- Two of these make the four walls of a vacuum oven's chamber, one as floor and one as roof; they meet at mid-height.
- Datum: front end of the shell, y to the rear.
- Front flange: opening 300 wide, 275 high, corners of 12 radius. The shell's inside must match it.
- Back plate: 305 x 280, corners of 14.5, at y 296.
- Outside ribs, 28 wide, run round the shell at y 50 and 180.
- Flat heater plates, 240 x 90, are pressed on every wall at y 115 and 245.
- Load: full vacuum inside, atmosphere outside, walls at up to about 330 °C. Shelf rails on the side walls bring 50 N each.
- Water vapour inside; wiped with alcohol.
- 4,000 a year.

The ribs leave clear bays of 102 mm, and the wall has to bridge them while hot. As a clamped strip, 2.5 mm sees 0.101 x 102² / (2 x 2.5²) = 84 MPa. At 2 mm it would be 131 MPa, above the roughly 107 at which stainless 304 yields at 320 °C. So I take 2.5 mm of 304, which also stands vapour and alcohol without a coating.

The piece is a plain U, 305 wide, 140 high and 296 long, laser-cut and folded with two bends of 12 inner radius. A closed tube would be trapped on the brake's punch; a U lifts off, and one shape serves as floor and roof. The round corners wipe clean. The walls stay flat and unpierced, so the heaters touch fully. The long seams fall at mid-height under the side heaters and have to be ground flush there. The shell is passivated once it is welded.

CAD program (CadQuery, mm):

```python
"""Chamber half."""

import cadquery as cq

ROOM_W = 300
ROOM_H = 275
ROOM_D = 300
ROOM_R = 12
WALL = 2.5
SHELL_W = ROOM_W + 2 * WALL
SHELL_H = ROOM_H + 2 * WALL
RIM_T = 4


def trough(width, height, radius):
    """A block below z = 0, along +y, with its two lower long edges rounded."""
    return (
        cq.Workplane("XZ", origin=(0, 0, -height))
        .rect(width, height, centered=(True, False))
        .extrude(-(ROOM_D - RIM_T))
        .edges("|Y and <Z")
        .fillet(radius)
    )


result = trough(SHELL_W, SHELL_H / 2, ROOM_R + WALL).cut(trough(ROOM_W, ROOM_H / 2, ROOM_R))
```
